- Decorated cover on a padlock's turning code ring, and the part that finger and thumb grip.
- The ring is 16 mm long. Its roof falls 18° on both sides of a ridge rounded to 4 mm, and each slope ends in a sharp eave 16.8 mm from the ridge line.
- The ridge line, before rounding, is 14.45 mm from the turning axis.
- Fixed pieces stand 0.15 mm from each end face of the ring, and the plate must never touch them. The ring's end faces are ground with the plate in place.
- Nothing may reach more than 25 mm from the axis.
- Turning takes up to 0.3 N·m when dry.
- The same plate goes on the top and bottom of a ring, turned end for end; the user must be able to tell which is which.
- Sheltered, oiled ironwork. 420 a year.

Grip comes from overhang. The plate runs 21.5 mm down each slope, 4.7 mm past the eave, so a finger catches its edge. Its outer edge then swings at 22.7 mm, inside the 25 mm limit.

I cut it by laser from 1.5 mm mild steel, engrave it flat and fold it once to the ridge's 4 mm inside radius. It is copper brazed to the roof. At 15.4 mm wide it sits 0.3 mm back from each ring face, out of the grinding wheel's way and clear of the fixed pieces.

Each end is a round lobe between two small horns, free to shape with a laser. Sharp edges and square horns would sit just where finger and thumb press, and could cut. So the laser rounds the corners of both ends to 0.5 mm, and before the plate is folded its whole outline is bevelled by 0.3 mm on both faces. Corners of only 0.3 mm would run to a point under that bevel. The lines are 0.45 mm wide and 0.3 mm deep: two borders along each edge and a double zigzag between. The zigzag's middle point aims at one edge only, so a plate turned end for end points the other way and marks the bottom face.

The model, in FreeCAD:

```python
"""Face plate."""

import FreeCAD as App
import Part
from FreeCAD import Vector
from math import atan2, cos, degrees, hypot, radians, sin, tan

ROOF = 18
RING_W = 32
RING_SIDE = 18.5
RING_RIDGE_R = 4
RING_L = 16
MARK_DEPTH = 0.3
SHEET, SET_BACK = 1.5, 0.3  # set back from the ring's faces, which are ground after brazing
PLATE_W = RING_L - 2 * SET_BACK
PLATE_TIP, PLATE_NICK, PLATE_LOBE = 21.5, 20, 21.5
CORNER_R, EDGE_BEVEL = 0.5, 0.3  # for finger and thumb; the corners must be rounder than the bevel is wide
HORN_W, NICK_W, BORDER_TO = 0.8, 2.6, 19
LINE_W, BORDERS, ZIGZAG_STEP, ZIGZAG_GAP, ZIGZAG_LEGS = 0.45, (5.7, 6.9), 4.5, 1.1, 3
FLANGE = 31.5


def apex(width, side):
    return side / 2 + width / 2 * tan(radians(ROOF))


def slope(end):
    """The top of a ring's roof on its -Y or +Y side: x along the lock, y down the slope."""
    s, c = sin(radians(ROOF)), cos(radians(ROOF))
    axes = App.Rotation(Vector(end, 0, 0), Vector(0, end * c, -s), Vector(0, end * s, c), "ZXY")
    return App.Placement(Vector(0, 0, apex(RING_W, RING_SIDE)), axes)


def plate_waste(end):
    """What is cut away past one end of a face plate, to leave a lobe between two horns."""
    w, nick, tip, lobe = PLATE_W / 2, PLATE_NICK, PLATE_TIP, PLATE_LOBE
    z = -2 * SHEET
    points = [
        (NICK_W - w, nick), (HORN_W - w, tip), (-RING_L, tip), (-RING_L, tip + RING_L),
        (RING_L, tip + RING_L), (RING_L, tip), (w - HORN_W, tip), (w - NICK_W, nick),
    ]
    points = [Vector(x, y, z) for x, y in points]
    arc = Part.Arc(points[-1], Vector(0, lobe, z), points[0]).toShape()
    outline = Part.Wire(Part.makePolygon(points).Edges + [arc])
    waste = Part.Face(outline).extrude(Vector(0, 0, 4 * SHEET))
    waste.Placement = slope(end)
    return waste


def border_line(x):
    """One straight line with round ends, along Y."""
    r = LINE_W / 2
    a, b = Vector(x + r, -BORDER_TO, 0), Vector(x + r, BORDER_TO, 0)
    c, d = Vector(x - r, BORDER_TO, 0), Vector(x - r, -BORDER_TO, 0)
    outline = Part.Wire([
        Part.LineSegment(a, b).toShape(),
        Part.Arc(b, Vector(x, BORDER_TO + r, 0), c).toShape(),
        Part.LineSegment(c, d).toShape(),
        Part.Arc(d, Vector(x, -BORDER_TO - r, 0), a).toShape(),
    ])
    return Part.Face(outline).extrude(Vector(0, 0, FLANGE))


def plate_lines():
    """The incised lines of a face plate, seen from above: two borders at each edge, and a double zigzag between them."""
    lines = [border_line(s * x) for s in (-1, 1) for x in BORDERS]
    for shift in (-ZIGZAG_GAP / 2, ZIGZAG_GAP / 2):
        turns = [(BORDERS[0] if i % 2 else -BORDERS[0], i * ZIGZAG_STEP + shift) for i in range(-ZIGZAG_LEGS, ZIGZAG_LEGS + 1)]
        for (ax, ay), (bx, by) in zip(turns, turns[1:]):
            leg = Part.makeBox(hypot(bx - ax, by - ay), LINE_W, FLANGE, Vector(0, -LINE_W / 2, 0))
            leg.Placement = App.Placement(
                Vector(ax, ay, 0), App.Rotation(Vector(0, 0, 1), degrees(atan2(by - ay, bx - ax)))
            )
            lines.append(leg)
    return lines[0].multiFuse(lines[1:]).removeSplitter()


def roof(height):
    """Everything below a given height above a ring's roof."""
    top, reach = apex(RING_W, RING_SIDE) + height / cos(radians(ROOF)), PLATE_LOBE + SHEET
    eaves = top - reach * tan(radians(ROOF))
    points = [(reach, 0), (reach, eaves), (0, top), (-reach, eaves), (-reach, 0), (reach, 0)]
    outline = Part.makePolygon([Vector(-PLATE_W / 2, y, z) for y, z in points])
    body = Part.Face(outline).extrude(Vector(PLATE_W, 0, 0))
    ridge = max(body.Edges, key=lambda e: e.CenterOfMass.z)
    return body.makeFillet(RING_RIDGE_R + height, [ridge])


def roof_skin(inner, outer):
    """The layer between two heights above a ring's roof."""
    return roof(outer).cut(roof(inner))


plate = roof_skin(0, SHEET)
for end in (-1, 1):
    plate = plate.cut(plate_waste(end))
    normal = slope(end).Rotation.multVec(Vector(0, 0, 1))
    corners = [
        e for e in plate.Edges
        if isinstance(e.Curve, Part.Line) and e.Curve.Direction.cross(normal).Length < 1e-5
    ]
    plate = plate.makeFillet(CORNER_R, corners)

# Picked at the ridge, above and below, the bevel runs on round the whole smooth outline
side = max(plate.Faces, key=lambda f: f.CenterOfMass.x)
ridges = sorted(side.Edges, key=lambda e: e.CenterOfMass.z)[-2:]
plate = plate.makeChamfer(EDGE_BEVEL, ridges)

plate = plate.cut(plate_lines().common(roof_skin(SHEET - MARK_DEPTH, 2 * SHEET)))

result = plate
Part.show(result)
```
